Please design the cover that closes each side of an underwater drone's flooded shell. The same piece must serve port and starboard, 10,000 a year.

Measure x from the drone's centre plane, y forward from the duct exits, z from the shell's seam. The two shell halves form a rim round a long opening: arcs of radius 26.3 at y 25 and 39.8 at y 311, joined by tangents. Behind the rim's lip runs a groove with arcs of 28.5 and 42. At the seam it reaches from x 97.7 to 103.5, and both faces close by 0.6° toward top and bottom. The outer skin lies at x 105 at the seam and falls in by 0.6° both ways.

The cover is laid in before the upper half closes. It carries a 5 mm float and a 90 g steel bar, 5 mm thick, on its inside. Air and water must pass at y 298, top and bottom. There a slot runs through the wall behind the groove into the flooded body, from 36.7 above the seam to 36.7 below; it is 6 mm wide at the seam and narrows to 4 mm at both ends. Expect sun, salt and knocks.

The shell halves already close round this piece, so it needs no screws: a tongue 1.5 mm thick runs round it and reaches 2.1 mm behind the lip, 1.8 mm at the two ends. ASA suits the sun, and moulding gives tongue and tray in one shot.

The piece is a shallow tray, open inward, with 1.5 mm side walls and about 5 mm of depth for float and bar. Its outline is 0.2 mm smaller than the opening along the sides and 0.5 mm at each end. The outer face has a faint ridge at the seam and leans 0.6° each way, flush with the rims. Top and bottom have the same outline, so the panel turned over fits the other side.

The tongue is broken for 12 mm at y 298, top and bottom, so air leaves the groove and water drains from it; the tray itself airs and drains through the slot in the wall behind. A flat on its crown sinks the gate by 0.6 mm, where the scar is hidden and can't foul the groove. The tray's inner corner is rounded by 0.75 mm.

Lengthwise the panel needs more play than across. With its round ends centred on the groove's, the tongue would be 356.3 mm long in a groove of 356.5, which leaves 0.2 mm of play. Mouldings of this length scatter by about 0.1%, or 0.36 mm, and a panel 10 K warmer than the shell in the sun grows by 0.34 mm, so it could jam by 0.5 mm. The centres of the panel's round ends therefore lie at y 25.3 and 310.7, 0.3 mm inside the groove's. That makes the tongue 355.7 mm long and gives 0.8 mm of play, 0.1 mm more than scatter and sun take up together.

The tray is shorter inside by as much, so I ask the float's designer to take 0.3 mm off each end of the float, which makes it 346.2 mm long; it then still lies flat between the rounded corners. The steel bar fits as it is.

The part in build123d (millimetres):

```python
"""Side panel. A shallow tray with a faint ridge; its tongue lies in the rims of both shells."""

import math
from build123d import *

SEAM = 44  # above the floor
WALL = 2
DRAFT = 0.6
SIDE_IN = 96
SIDE_OUT = 105
SIDE_WALL = 1.7
SIDE_VENT_Y, SIDE_VENT_W = 298, 6  # place and width of the slot in the wall behind; the tongue's break is twice as wide
SIDE_AFT, SIDE_FORE = (25.3, 30.5), (310.7, SEAM)  # centre and radius of each round end; the centres lie 0.3 inside the rim's, for play lengthwise
RIM_LIP, RIM_WIDTH = 1.5, 4.2
PANEL_WALL, PANEL_TONGUE = 1.5, 1.5
PLAY = 0.2  # between mouldings
GATE_RELIEF = 0.6


def tan(angle):
    return math.tan(math.radians(angle))


PANEL_TONGUE_X = SIDE_OUT - RIM_LIP - SEAM * tan(DRAFT) - 0.05
PANEL_INSIDE = SIDE_OUT - 0.3 - PANEL_WALL
PANEL_GATE_Z = SIDE_FORE[1] - WALL - PLAY / 2 - GATE_RELIEF


def round_ended(aft, fore, inset=0.0, plane=Plane.YZ):
    """The outline round two circles, each given by centre and radius."""
    (y0, r0), (y1, r1) = (aft[0], aft[1] - inset), (fore[0], fore[1] - inset)
    rise = (r1 - r0) / (y1 - y0)
    top = [(y - r * rise, r * math.sqrt(1 - rise**2)) for y, r in ((y0, r0), (y1, r1))]
    bottom = [(y, -z) for y, z in top]
    with BuildSketch(plane) as sketch:
        with BuildLine():
            Line(*top)
            ThreePointArc(top[1], (y1 + r1, 0), bottom[1])
            Line(*bottom)
            ThreePointArc(bottom[0], (y0 - r0, 0), top[0])
        make_face()
    return sketch.sketch


foot = SIDE_IN + SIDE_WALL + SEAM * tan(DRAFT) + 0.05
tongue = PANEL_TONGUE_X
with BuildPart() as panel:
    extrude(round_ended(SIDE_AFT, SIDE_FORE, RIM_WIDTH + PLAY, Plane.YZ.offset(tongue)), amount=SIDE_OUT - tongue + 1, dir=(1, 0, 0), taper=2)
    extrude(round_ended(SIDE_AFT, SIDE_FORE, RIM_WIDTH + PLAY, Plane.YZ.offset(tongue)), amount=tongue - foot, dir=(-1, 0, 0), taper=2)
    # A break in the tongue lets air out at the top and water at the foot
    with BuildSketch(Plane.YZ.offset(tongue)):
        add(round_ended(SIDE_AFT, SIDE_FORE, WALL + PLAY / 2, Plane.XY))
        with Locations((SIDE_VENT_Y, 0)):
            Rectangle(2 * SIDE_VENT_W, 2 * SEAM, mode=Mode.SUBTRACT)
    extrude(amount=-PANEL_TONGUE)
    # A flat on the tongue's crown sinks the gate
    split(bisect_by=Plane.XY.offset(PANEL_GATE_Z), keep=Keep.BOTTOM)
    extrude(round_ended(SIDE_AFT, SIDE_FORE, RIM_WIDTH + PLAY + PANEL_WALL, Plane.YZ.offset(foot)), amount=PANEL_INSIDE - foot, dir=(1, 0, 0), taper=2, mode=Mode.SUBTRACT)
    fillet(panel.edges().filter_by_position(Axis.X, PANEL_INSIDE - 0.01, PANEL_INSIDE + 0.01), PANEL_WALL / 2)
    for way in (-1, 1):
        split(bisect_by=Plane((SIDE_OUT, 0, 0), z_dir=(-1, 0, way * tan(DRAFT))))

result = panel.part
```
